This beam crosses a field robot above the plants, and each end takes a sliding wheel arm, 70 mm wide and 180 high, with a 3 mm slide strip and 1.8 to 5.6 mm of packing above and below it. Measured from the beam's middle, four M12 bolts clamp each arm from the side that faces the robot's centre, at 285 and 385 mm out and 67 mm above and below the centre line; on that same side a rail 40 wide and 60 high is welded at 330 mm out, its centre 37 mm low, and at the beam's height the wheel legs come no nearer than 500 mm. A wheel pushes up with 2.3 kN at 750 mm and sideways with 1.2 kN at the ground, 770 mm below, in mud and rain; 40 are needed a year.

The arm sets the section. Its 180 mm plus two strips and mean packing of 3.7 mm each, with 0.3 mm of play a side, need 194 mm inside. So I take S355 box section 200 high, 80 wide and 3 mm thick, which leaves 74 mm for the 70 mm arm.

Strength follows easily. At the rail the moment is 2.3 kN · 0.42 m + 1.2 kN · 0.77 m = 1.9 kNm, and 81,000 mm³ of section modulus brings that to 23 MPa.

The beam is sawn to 872 mm, so each end stops at 436 mm, 64 mm short of the legs. Eight 13.5 mm holes are drilled through the inner wall only, because the bolts draw the arm against that wall; the outer wall stays whole. The bolt columns pass on either side of the rail. The sawn ends get a 0.3 mm chamfer, since hands reach there when an arm is slid in.

CAD program (CadQuery, mm):

```python
"""Cross beam."""

from itertools import product as each
import cadquery as cq

SIDES = (-1, 1)
CLEAR = {3: 3.4, 4: 4.5, 5: 5.5, 6: 6.6, 8: 9, 10: 11, 12: 13.5}
EDGE_BREAK = 0.3  # brushed onto cut edges that a hand meets, where the piece is too large to tumble
BEAM = (80, 200, 3)
BEAM_HALF = 436
CLAMP_X = 335
CLAMP_BOLTS = (50, 67)


def pierce(d, places, plane, reach=8):
    """Holes through one wall only."""
    return plane.pushPoints(places).circle(d / 2).extrude(reach, both=True)


def box_tube(section, length, plane="XY"):
    """Hollow section, centred on the plane, with corners of twice the wall."""
    w, h, wall = section
    outer = cq.Workplane(plane).rect(w, h).extrude(length / 2, both=True).edges("|" + "XYZ".strip(plane)).fillet(2 * wall)
    inner = (
        cq.Workplane(plane)
        .rect(w - 2 * wall, h - 2 * wall)
        .extrude(length / 2, both=True)
        .edges("|" + "XYZ".strip(plane))
        .fillet(wall)
    )
    return outer.cut(inner)


brushed = True

p = box_tube(BEAM, 2 * BEAM_HALF, "YZ")
p = p.cut(
    pierce(
        CLEAR[12],
        [(sx * CLAMP_X + i * CLAMP_BOLTS[0], j * CLAMP_BOLTS[1]) for sx, i, j in each(SIDES, repeat=3)],
        cq.Workplane("XZ", origin=(0, -BEAM[0] / 2, 0)),
    )
)
if brushed:
    p = p.faces("|X").edges().chamfer(EDGE_BREAK)

result = p
```
